Each belt pulley of a stair-climbing chair needs a guard on both ends to keep a 50 mm wide rubber belt from walking off, in wet and gritty use; that makes 2,400 a year. Taking the pulley's axis and end face as datum, the rim to seat on starts at 47.5 mm radius, and inside 40.5 mm radius the pulley is recessed 7 mm, with four M5 threads at 30 mm radius, 90° apart. The belt's inner face runs at 53.6 mm radius and its back, which must stay the outermost surface on a stair nosing, at 63 mm; a 30 mm washer and shaft nut stand in the centre, and a frame plate lies 4 mm beyond the end face, with screw heads 4.4 mm high reaching out to 38 mm radius.

A flat disc would hit the frame's screw heads, which are higher than the 4 mm gap. So the flange is dished: its middle lies 7 mm down in the pulley's recess, and only the rim passes the plate, with 1.5 mm to spare at its flared edge. The dish also sinks the flange's own screw heads below the rim.

The rim ends at 61 mm radius. That covers 7.4 mm of the belt's edge and stays 2 mm below its back, so a nosing touches rubber and not steel. If the rim were flat right out to its square-cut edge, a belt that comes on more than its 1 mm of side play off centre would run against that edge, which can cut it or let it climb. So the rim is flared 8° away from the belt from 53.6 mm radius outward; its edge stands 1 mm further out, and leads in a belt that comes on up to 2 mm off centre.

1.5 mm DC01 draws easily to this depth, with a 45° cone and 3 mm inside bend radii. At 2,400 a year one simple press tool is worth having. The blank is laser-cut, dished and flared in one stroke, pierced and trimmed, then zinc plated against the wet. A 43 mm centre hole leaves the shaft nut free, and the four screw holes are 5.5 mm.

CAD program (build123d, mm):

```python
"""Pulley flange. Z runs out of the pulley along its axis; Z = 0 is the floor of the recess, 7 mm below the pulley's end face."""

from functools import cache
from math import asin, atan2, cos, degrees, dist, hypot, radians, sin
from build123d import *

M5_CLEAR = 5.5
DISH = 7
DISH_R = 38
HUB_HOLE_D = 43
FLANGE_R = 61
FLANGE_T = 1.5
FLARE_R = 53.6  # the belt's inner face; from here outward the rim leans away from the belt
FLARE_ANGLE = 8
FLANGE_SCREW_R = 30
SPOKES = 4
SPOKE_ANGLE = 45


def polar(length, angle, start=(0, 0)):
    return start[0] + length * cos(radians(angle)), start[1] + length * sin(radians(angle))


def tangents(circles):
    """Start, end and heading of the straights between circles (x, y, r); r is positive for a left turn."""
    runs = []
    for (ax, ay, ar), (bx, by, br) in zip(circles, circles[1:]):
        way = degrees(atan2(by - ay, bx - ax) - asin(max(-1, min(1, (br - ar) / hypot(bx - ax, by - ay)))))
        runs.append((polar(ar, way - 90, (ax, ay)), polar(br, way - 90, (bx, by)), way))
    return runs


def course(circles, offset=0, closed=False):
    """The straights and arcs that run round the circles, shifted to the right by offset."""
    circles = [(x, y, r + offset) for x, y, r in circles]
    runs, edges = tangents(circles + circles[:1] * closed), []
    for (start, end, way), after in zip(runs, runs[1:] + [runs[0] if closed else None]):
        if dist(start, end) > 1e-4:
            edges.append(Edge.make_line(start, end))
        if after and dist(end, after[0]) > 1e-4:
            edges.append(Edge.make_tangent_arc(end, polar(1, way), after[0]))
    return edges


def corners(points):
    """The circles that round those corners (x, y, r) which have a radius."""
    circles = []
    for a, p, b in zip(points[-1:] + points[:-1], points, points[1:] + points[:1]):
        if len(p) == 2:
            circles.append((*p, 0))
            continue
        way = degrees(atan2(p[1] - a[1], p[0] - a[0]))
        turn = (degrees(atan2(b[1] - p[1], b[0] - p[0])) - way + 180) % 360 - 180
        r = p[2] if turn > 0 else -p[2]
        circles.append((*polar(r / cos(radians(turn / 2)), way + turn / 2 + 90, p[:2]), r))
    return circles


def ribbon(circles, width):
    """A face of even width along a course."""
    left, right = course(circles, -width / 2), course(circles, width / 2)
    return Face(Wire([*left, Edge.make_line(left[-1] @ 1, right[-1] @ 1), *right, Edge.make_line(right[0] @ 0, left[0] @ 0)]))


FLANGE_HOLES = [polar(FLANGE_SCREW_R, SPOKE_ANGLE + 360 / SPOKES * k) for k in range(SPOKES)]


def flange_course(inner=HUB_HOLE_D / 2, outer=FLANGE_R):
    mid, bend = FLANGE_T / 2, 2.5 * FLANGE_T
    flare = (FLARE_R, DISH + mid)
    return corners([(inner, mid), (DISH_R, mid, bend), (DISH_R + DISH, DISH + mid, bend), (*flare, bend), polar(outer - FLARE_R, FLARE_ANGLE, flare)])


@cache
def make_pulley_flange():
    with BuildPart() as flange:
        with BuildSketch(Plane.XZ):
            add(ribbon(flange_course(), FLANGE_T))
        revolve(axis=Axis.Z)
        with Locations(*FLANGE_HOLES):
            Hole(M5_CLEAR / 2)
    return flange.part


result = make_pulley_flange()
```
